Cooling water at up to 5 bar flows round the barrel of a vacuum furnace, and this piece is the outer wall of that water space. The inner wall is 1,624 mm outside; two flanges of 1,750 mm outside diameter stand 1,325 mm apart, and it closes the space between them. Measured from the lower flange, it lets through a 130 mm window tube at −8° and 910 mm, a 40 mm water inlet at 64° and 45 mm, and a 40 mm outlet at 45° and 1,270 mm. When the barrel is lifted, two lugs below the upper flange each bring 7.4 kN, 54 mm out from this wall. We build 300 a year.

A constant wall suits plate rolled into a cylinder with one welded seam, and 304L stands the water. I set the outside at 1,700 mm. That leaves 25 mm of each flange for the weld outside, and 32 mm of water space inside.

With 6 mm of wall, the hoop stress at 5 bar is 0.5 × 844 / 6 = 70 MPa, which leaves room for the local pull of the lugs. The cylinder weighs about 335 kg. The window's hole and both water holes are bored after rolling, because holes cut in the flat plate would go oval and shift with the seam. Water comes in near the foot and leaves near the top, so most of the air goes out with it. The outside is painted after welding.

The model, in CadQuery:

```python
"""Main jacket."""

from math import cos, radians, sin
import cadquery as cq


def polar(radius, angle, z=0):
    return cq.Vector(radius * cos(radians(angle)), radius * sin(radians(angle)), z)


BARREL_D = 1700
JACKET_T = 6
MID_JOINT, COVER_JOINT = 2565, 3980
RING_T = 45
MAIN_WALL = (MID_JOINT + RING_T, COVER_JOINT - RING_T)
SOCKET_D = 40
INLET_ANGLE, OUTLET_ANGLE = 64, 45  # of the cooling water
MAIN_SOCKETS = [(INLET_ANGLE, 45), (OUTLET_ANGLE, 1270)]
PYRO_ANGLE = -8
PYRO_Z = 3520
PYRO_D = 130
PYRO_PORT = (PYRO_ANGLE, PYRO_Z - MAIN_WALL[0], PYRO_D)
MAIN_PORTS = [PYRO_PORT] + [(*socket, SOCKET_D) for socket in MAIN_SOCKETS]

outside = BARREL_D
wall = JACKET_T
high = MAIN_WALL[1] - MAIN_WALL[0]
holes = MAIN_PORTS

piece = cq.Workplane("XY").circle(outside / 2).circle(outside / 2 - wall).extrude(high)
for angle, z, diameter in holes:
    plane = cq.Plane(origin=(0, 0, z), xDir=(0, 0, 1), normal=polar(1, angle))
    piece = piece.cut(cq.Workplane(plane).circle(diameter / 2).extrude(outside))

result = piece
```
